- Left side of a wide drawer with a bowed front. 1,500 a year.
- Datum: the flat seat on the back of the front, where this side begins. The front has at least 13.5 mm of wood there, and is lowered into place.
- The drawer back is 12 mm thick. Its inner face is 298 mm behind the datum, and it spans the drawer's full width.
- The opening is 254 mm high.
- A 6 mm bottom must be held along the inner face, with its underside 10 mm above the side's lower edge.
- A ball slide lies along the outer face at mid-height. Its 4 mm screws go 9.5 mm deep, at 73, 163 and 253 mm.
- Loads: hands pulling on the front, and 265 N down on the front, close to this side, if a child leans on its corner.
- Painted, handled daily, in changing humidity.

Plywood 12 mm thick stays flat through the seasons, and leaves 2 mm behind the 10 mm slide pilots. The board is 228 mm high, 13 mm clear of the opening above and below, and is routed flat and then painted.

A vertical dovetail key, 7 mm long and 11.8 mm across its wide end, holds the front. A pull can't draw it out, and about 6.5 mm of the front remains beyond it. The key stops 6 mm below the top edge, so the front's slot can be closed above and rest on it: 265 N over roughly 70 mm² is 4 MPa.

Eight short tails at 25 mm pitch enter the back from the side. The bottom's groove is 6.5 mm high and 6 mm deep, half the thickness. The top edges are rounded to 3 mm for hands.

CAD program (FreeCAD, mm):

```python
"""Lower drawer left side. From its front shoulder, in the middle of its thickness and height."""

import math

import FreeCAD as App
import Part
from FreeCAD import Vector

HEIGHT = 762
TOP_T = 22
CASE_BOTTOM, CASE_TOP = 182, HEIGHT - TOP_T
RAILS = {"bottom": (CASE_BOTTOM, 232), "middle": (486, 524), "top": (702, CASE_TOP)}
OPENINGS = {"lower": (RAILS["bottom"][1], RAILS["middle"][0]), "upper": (RAILS["middle"][1], RAILS["top"][0])}
PLAY, SLACK = 0.1, 0.5  # on each face of a fit, and for a panel in its groove or rebate
FRAME_PILOT = 2.8
PILOT_DEPTH = {"deck": 20, "back": 16, "fitting": 24, "post": 28, "bearer": 19, "drawer": 10, "ear": 18}
SLIDE_FRONT = -319
SLIDE_SCREWS = {"outer": (37, 133, 229), "inner": (35, 125, 215)}  # the stock 45 x 250 slide's holes, the outer ones to System 32
BOX_T = 12
BOX_EASE = 3
BOX_GAP = 13
BOX_SHOULDER = -357
BOX_REAR = -59
BOX_H = {level: high - low - 2 * BOX_GAP for level, (low, high) in OPENINGS.items()}
BOTTOM_T = 6
BOTTOM_UP = 10
BOTTOM_GROOVE = 6
TAIL_W, TAIL_L, TAIL_ANGLE, TAIL_PITCH, TAIL_IN, TAIL_COUNT = 12, 7, 14, 25, 7, {"lower": 8, "upper": 5}  # dovetails


def dovetail(origin, x_dir, normal, length, play=0):
    """What a dovetail cutter leaves on its way from the plane's origin along x; its wide end is at z = -TAIL_L."""
    wide = TAIL_W / 2 - play
    narrow = wide - TAIL_L * math.tan(math.radians(TAIL_ANGLE))
    profile = Part.makePolygon([
        Vector(0, -wide, -TAIL_L),
        Vector(0, wide, -TAIL_L),
        Vector(0, narrow, 0),
        Vector(0, -narrow, 0),
        Vector(0, -wide, -TAIL_L),
    ])
    straight = Part.Face(profile).extrude(Vector(length, 0, 0))
    round_end = Part.makeCone(wide, narrow, TAIL_L, Vector(0, 0, -TAIL_L), Vector(0, 0, 1), 180)
    round_end = round_end.rotated(Vector(0, 0, 0), Vector(0, 0, 1), 90)
    tail = straight.fuse(round_end).removeSplitter()
    tail.Placement = App.Placement(origin, App.Rotation(x_dir, normal.cross(x_dir), normal, "XZY"))
    return tail


def key_top(level):
    """Centre of the round upper end of the sliding dovetail."""
    return BOX_H[level] / 2 - TAIL_W


def tail_heights(level):
    return [(BOTTOM_UP + BOTTOM_T) / 2 + (k - (TAIL_COUNT[level] - 1) / 2) * TAIL_PITCH for k in range(TAIL_COUNT[level])]


def bottom_z(level):
    return BOTTOM_UP - BOX_H[level] / 2


level = "lower"
side = -1

length, height = BOX_REAR - BOX_SHOULDER, BOX_H[level]
board = Part.makeBox(BOX_T, length, height, Vector(-BOX_T / 2, 0, -height / 2))
top_edges = [e for e in board.Edges if e.BoundBox.ZMin > 0 and e.BoundBox.YLength > length / 2]
board = board.makeFillet(BOX_EASE, top_edges)

tails = [dovetail(Vector(0, 0, key_top(level)), Vector(0, 0, -1), Vector(0, 1, 0), height, PLAY)]
for z in tail_heights(level):
    origin = Vector(side * (BOX_T / 2 - TAIL_IN), length, z)
    tails.append(dovetail(origin, Vector(side, 0, 0), Vector(0, -1, 0), BOX_T, PLAY))
board = board.multiFuse(tails)
board = board.common(Part.makeBox(BOX_T, 4 * length, height, Vector(-BOX_T / 2, -2 * length, -height / 2)))

groove = Part.makeBox(
    2 * BOTTOM_GROOVE,
    4 * length,
    BOTTOM_T + SLACK,
    Vector(-side * BOX_T / 2 - BOTTOM_GROOVE, -2 * length, bottom_z(level)),
)
pilots = [
    Part.makeCylinder(
        FRAME_PILOT / 2,
        PILOT_DEPTH["drawer"],
        Vector(side * BOX_T / 2, SLIDE_FRONT - BOX_SHOULDER + y, 0),
        Vector(-side, 0, 0),
    )
    for y in SLIDE_SCREWS["inner"]
]

result = board.cut(groove).cut(Part.makeCompound(pilots)).removeSplitter()
Part.show(result)
```
